- Setting knob for a furnace's controller: turned without end in clicks, and pressed to confirm.
- Datum: the front panel's face; the axis stands square to it.
- Shaft: 6 mm with 18 fine teeth and a 1 mm split, ending 7 mm in front of the panel. It comes through a 13 mm hole. The knob must push on by hand, hold without a screw and pull off for service.
- The clicks take 15 N mm. A press moves the shaft 0.5 mm with up to 8 N, and the knob must not touch the panel.
- The nearest keys begin 23 mm from the axis.
- It is used with dry or gloved fingers, and wiped with alcohol.
- 1,500 a year; there is money for one small tool.

At 40 mm across, the dial is easy to turn in gloves: 15 N mm needs only 0.75 N at the rim. It still leaves 3 mm to the keys.

I mould it in PA6, which is tough enough to grip a toothed shaft again and again. The hub's bore has matching teeth at a radius of 2.95 mm, against the shaft's 3, so it squeezes the split shaft and needs no screw. The bore is 5.7 mm deep and ends where the shaft ends, so a press goes straight into the shaft.

The skirt stops 1.3 mm in front of the panel and keeps 0.8 mm when pressed. The dial is a hollow cup with a 2.2 mm face and a skirt of about 2 mm, for even cooling. Both sides of the skirt, and the hub, taper to leave the mould. A shallow ring groove marks the face's edge.

The model, in build123d:

```python
"""Dial."""

from build123d import *

DIAL_D = 40
DIAL_Z = (1.3, 9.5)
BOARD_TOP = -15
SHAFT_H = 22
CUT = Mode.SUBTRACT


def turned(*profile):
    """A solid of revolution about z, from (r, z) points."""
    with BuildPart() as piece:
        with BuildSketch(Plane.XZ):
            Polygon(*profile, align=None)
        revolve()
    return piece.part


def knurl(r):
    """The 18 teeth of the encoder's shaft, in a sketch."""
    Polygon(*[Vector(r - 0.3 * (k % 2), 0).rotate(Axis.Z, 10 * k) for k in range(36)], align=None)


r, (skirt, face), roof, hub = DIAL_D / 2, DIAL_Z, BOARD_TOP + SHAFT_H, DIAL_Z[0]
with BuildPart() as dial:
    add(turned((0, face - 0.3), (r - 3.2, face - 0.3), (r - 3, face - 0.8), (r - 2.5, face - 0.8), (r - 2.3, face), (r - 1.2, face), (r - 0.6, face - 0.6),
               (r, skirt), (r - 2, skirt), (r - 2.5, roof), (4.2, roof), (4.1, hub), (0, hub)))
    fillet(dial.edges().filter_by_position(Axis.Z, roof, roof), 0.6)
    with BuildSketch(Plane.XY.offset(hub)):  # squeezes the split shaft
        knurl(2.95)
    extrude(amount=roof - hub, mode=CUT)

result = dial.part
```
